A toy robot's face is framed by separate coloured pieces, and this one forms the rounded corner that occurs twice, diagonally opposite; 40,000 a year. From the face's centre, with depth counted forward from the head's frame, the head's shell behind this piece ends at 7.8 mm depth, a carrier plate ends there too and has a 4.8 mm hole at 23.6 mm across and 14.2 mm up, a side strip ends at 3.9 mm up and a top strip at 15.9 mm across, and their shared surface is a 72 × 48 mm outline with 20 mm corners, 17.4 mm deep, with a 6 mm round at its front edge. A bezel of 52.6 × 31.5 mm with 7 mm corners has its back at 16.0 mm depth, and behind it displays reach 21.1 mm across and 10.5 mm up and posts 18.9 mm across and 15.1 mm up; the face may hit the floor when the robot falls.

The outside continues the strips' surface, with 0.2 mm seams at 4.1 mm up, 16.1 mm across and 8.0 mm depth. Behind it the side wall is 1.7 mm thick and the front about 2.8 mm, since that is the side that may hit the floor.

One slit stud is pressed into the carrier's hole, where its 4.9 mm bead grips. A single stud would let the corner turn, so the bezel helps to hold it. The front is recessed to 16.0 mm depth under the bezel, with at least 0.12 mm of play round it, and leaves a ledge 1.4 mm thick behind. The bezel's back traps that ledge once it is screwed down. Beside the displays the ledge is up to 4.8 mm wide. Towards the middle it is cut back to clear the displays and the posts.

Injection moulded ABS in its own colour needs no paint. The stud points straight back, the way the mould opens. Its boss runs up into the front wall, so a knock on the face goes into the carrier plate.

The part in FreeCAD (millimetres):

```python
"""Face corner."""

import FreeCAD as App
import Part
from FreeCAD import Vector
import math

BEAM = 7.8
RECESS = 0.5
SLIT = 1.2
STUD_D, STUD_BEAD, STUD_ROOT, STUD_L, STUD_BORE, STUD_BOSS = 4.7, 4.9, 5.2, 3.8, 2.6, 6  # its halves spring into a hole
WALL = 1.6
DRAFT = 0.7
SLOPE = math.tan(math.radians(DRAFT))
HEAD_W = 72
HEAD_H = 48
HEAD_R = 20
FACE_SEAM = 8
FACE_D = 17.4
FACE_R = 6
BEZEL_W = 52.6
BEZEL_H = 31.5
BEZEL_R = 7
BEZEL_BACK = 16
BEZEL_PIP, BEZEL_PIP_D = (17.6, 12.9), 2.6  # the bezel's outermost post: its place and diameter
MATRIX = 21
MATRIX_X = MATRIX / 2 + 0.1
CHEEK_H, BROW_W = 8, 16
CORNER_STUD = (23.6, 14.2)


def profile(*points):
    """A face in the XZ plane, from (radius, z) points."""
    corners = [Vector(r, 0, z) for r, z in points]
    return Part.Face(Part.makePolygon(corners + corners[:1]))


def turned(face, angle=360):
    """A solid of revolution about z."""
    return face.revolve(Vector(0, 0, 0), Vector(0, 0, 1), angle)


def block(x0, x1, y0, y1, z0, z1):
    return Part.makeBox(x1 - x0, y1 - y0, z1 - z0, Vector(x0, y0, z0))


def stud(rise):
    """A slit stud with a bead near its tip, below z = 0, under a boss that rises so far."""
    r, bead, boss, bore = STUD_D / 2, STUD_BEAD / 2, STUD_BOSS / 2, STUD_BORE / 2
    top = [(boss, 0), (boss + SLOPE * rise, rise), (bore - SLOPE * rise, rise)]
    shank = [(r - 0.2, -STUD_L), (bead, 0.6 - STUD_L), (bead, 1.1 - STUD_L), (r, 1.7 - STUD_L), (r, -RECESS), (STUD_ROOT / 2, 0)]
    solid = turned(profile((bore + SLOPE * STUD_L, -STUD_L), *shank, *top))

    # the slit narrows toward the boss
    wide = (SLIT + 0.1) / 2
    narrow = wide - SLOPE * STUD_L
    x = -STUD_BOSS
    outline = Part.makePolygon([
        Vector(x, -wide, -STUD_L),
        Vector(x, wide, -STUD_L),
        Vector(x, narrow, 0),
        Vector(x, -narrow, 0),
        Vector(x, -wide, -STUD_L),
    ])
    slit = Part.Face(outline).extrude(Vector(2 * STUD_BOSS, 0, 0))
    return solid.cut(slit).removeSplitter()


def face_form(inset, back=0):
    """The rounded corner of the head, with its sides so far inset; an inset one ends behind the bezel's seat."""
    top = FACE_D if not inset else BEZEL_BACK - inset * 0.9
    radius = HEAD_R - inset
    fillet = FACE_R - inset
    draft = math.radians(DRAFT)

    # centre of the fillet between the drafted side and the flat front
    zc = top - fillet
    rc = radius - SLOPE * (zc - back) - fillet / math.cos(draft)

    def on_fillet(angle):
        return Vector(rc + fillet * math.cos(angle), 0, zc + fillet * math.sin(angle))

    side_end = on_fillet(draft)
    middle = on_fillet((draft + math.pi / 2) / 2)
    front_end = Vector(rc, 0, top)
    wire = Part.Wire([
        Part.makeLine(Vector(0, 0, back), Vector(radius, 0, back)),
        Part.makeLine(Vector(radius, 0, back), side_end),
        Part.Arc(side_end, middle, front_end).toShape(),
        Part.makeLine(front_end, Vector(0, 0, top)),
        Part.makeLine(Vector(0, 0, top), Vector(0, 0, back)),
    ])
    form = turned(Part.Face(wire))
    return form.translated(Vector(HEAD_W / 2 - HEAD_R, HEAD_H / 2 - HEAD_R, 0))


def bezel_seat():
    """The corner of the bezel's seat and its two sides; the middle lies in the matrix opening."""
    x = (BEZEL_W + 0.3) / 2 - BEZEL_R
    y = (BEZEL_H + 0.3) / 2 - BEZEL_R
    top = FACE_D + 1
    r = BEZEL_R - SLOPE * (top - BEZEL_BACK)
    section = profile((0, BEZEL_BACK), (r, BEZEL_BACK), (BEZEL_R, top), (0, top))
    corner = turned(section, 90)
    right = section.extrude(Vector(0, -y, 0))
    upper = section.rotated(Vector(0, 0, 0), Vector(0, 0, 1), 90).extrude(Vector(-x, 0, 0))
    seat = corner.multiFuse([right, upper]).removeSplitter()
    return seat.translated(Vector(x, y, 0))


def face_ring():
    return face_form(0, FACE_SEAM).cut(face_form(WALL)).cut(bezel_seat())


def face_segment(x0, x1, y0, y1, stud_at):
    posts = BEZEL_PIP[0] + BEZEL_PIP_D / 2 + 0.4
    bounds = block(x0, x1, y0, y1, -1, 30)
    segment = stud(FACE_D - BEAM).translated(Vector(*stud_at, BEAM))
    segment = segment.common(face_form(WALL / 2))
    segment = segment.fuse(face_ring().common(bounds)).removeSplitter()
    segment = segment.cut(block(-MATRIX - 0.6, MATRIX + 0.6, -MATRIX_X - 0.4, MATRIX_X + 0.4, 0, 30))
    segment = segment.cut(block(-posts, posts, -15.2, 15.2, 0, 30))
    return segment.removeSplitter()


def make_face_corner():
    return face_segment(BROW_W + 0.1, 40, CHEEK_H / 2 + 0.1, 40, CORNER_STUD)


result = make_face_corner()
Part.show(result)
```
